- Output half of a slip clutch in a toy car's steering gearbox; it saves the teeth when a wheel is knocked.
- Datum: the face of the driving wheel's web; distances run along the shared 2 mm pin.
- Driving wheel, in acetal: two opposed spring arms from 0 to 3.3 mm, with noses whose flanks slope 30° and whose tips rest 3.4 mm from the axis. A hub, 3.8 mm across and 2.2 mm high, stands round the pin.
- Driven wheel: 38 teeth, module 0.5, 20°, profile shift -0.3, 12.5 mm away, from 4.0 to 6.5 mm.
- The gearbox lid's thrust face lies at 6.7 mm.
- Ratio to the driven wheel: 38 to 12.
- Must hold the motor's 19 N mm and slip at about 22 N mm.
- Greased. 5,000 per year.

Drum and teeth are one nylon moulding, which slides quietly against acetal arms. The two halves of the mould meet where drum and teeth join.

The drum is 7.8 mm across and 3.3 mm long, with eight flutes 0.45 mm deep. An even number lets both opposed noses drop in together. At 22 N mm each nose carries 22 / (2 x 3.7) = 3 N along the rim. The drum's end is tapered, so it pushes in between the arms without tools.

The 12 teeth run from 3.3 to 6.5 mm and cover the driven wheel's whole width. Their load is 22 / 3 = 7.3 N, about 20 MPa at the root. A 4 mm recess clears the driving wheel's hub and leaves 1.4 mm of wall under the flutes. The bore is 2.2 mm, free on the pin.

CAD program (CadQuery, mm):

```python
"""Clutch pinion."""

from math import acos, cos, pi, radians, sin, tan
import cadquery as cq

MODULE, SHIFT, BACKLASH = 0.5, 0.3, 0.1
Z_SMALL = 12
PIN_BORE = 2.2
DRUM_R, DRUM_W, FLUTES, FLUTE_DEPTH, FLUTE_FLANK = 3.9, 3.3, 8, 0.45, 30  # the slip clutch
CLUTCH_HUB = (3.8, 2.2)
CLUTCH_W = 6.5


def tooth_outline(teeth, height):
    """Involute pinion teeth, shifted out, the first one on +x, drawn at height."""
    pitch = MODULE * teeth / 2
    base, tip, root = pitch * cos(radians(20)), pitch + MODULE * (SHIFT + 0.9), pitch + MODULE * (SHIFT - 1.25)
    involute = lambda r: tan(acos(base / r)) - acos(base / r)
    half = lambda r: (MODULE * (pi / 2 + 2 * SHIFT * tan(radians(20))) - BACKLASH / 2) / (2 * pitch) + involute(pitch) - involute(max(r, base))
    start, step = max(base, root), 2 * pi / teeth
    middle = (start + tip) / 2
    at = lambda r, a: (r * cos(a), r * sin(a))
    outline = cq.Workplane("XY", origin=(0, 0, height)).moveTo(*at(root, half(root) - step))
    for k in range(teeth):
        a = k * step
        outline = (
            outline.lineTo(*at(root, a - half(root)))
            .lineTo(*at(start, a - half(start)))
            .threePointArc(at(middle, a - half(middle)), at(tip, a - half(tip)))
            .lineTo(*at(tip, a + half(tip)))
            .threePointArc(at(middle, a + half(middle)), at(start, a + half(start)))
            .lineTo(*at(root, a + half(root)))
        )
    return outline.close()


def flute(root, reach):
    """A vee whose flattened point lies at root on +y."""
    half = 0.15 + reach / tan(radians(FLUTE_FLANK))
    return [(-0.15, root), (0.15, root), (half, root + reach), (-half, root + reach)]


gear = (
    cq.Workplane("XZ")
    .polyline([(0, 0), (DRUM_R - FLUTE_DEPTH - 0.15, 0), (DRUM_R, 0.6), (DRUM_R, DRUM_W), (0, DRUM_W)])
    .close()
    .revolve(360, (0, 0, 0), (0, 1, 0))
)

groove = cq.Workplane("XY").polyline(flute(DRUM_R - FLUTE_DEPTH, FLUTE_DEPTH + 0.1)).close().extrude(DRUM_W)
for i in range(FLUTES):
    gear = gear.cut(groove.rotate((0, 0, 0), (0, 0, 1), i * 360 / FLUTES))

gear = gear.union(tooth_outline(Z_SMALL, DRUM_W).extrude(CLUTCH_W - DRUM_W))
gear = gear.cut(cq.Workplane("XY").circle(CLUTCH_HUB[0] / 2 + 0.1).extrude(CLUTCH_HUB[1] + 0.2))
gear = gear.cut(cq.Workplane("XY").circle(PIN_BORE / 2).extrude(CLUTCH_W))

result = gear
```
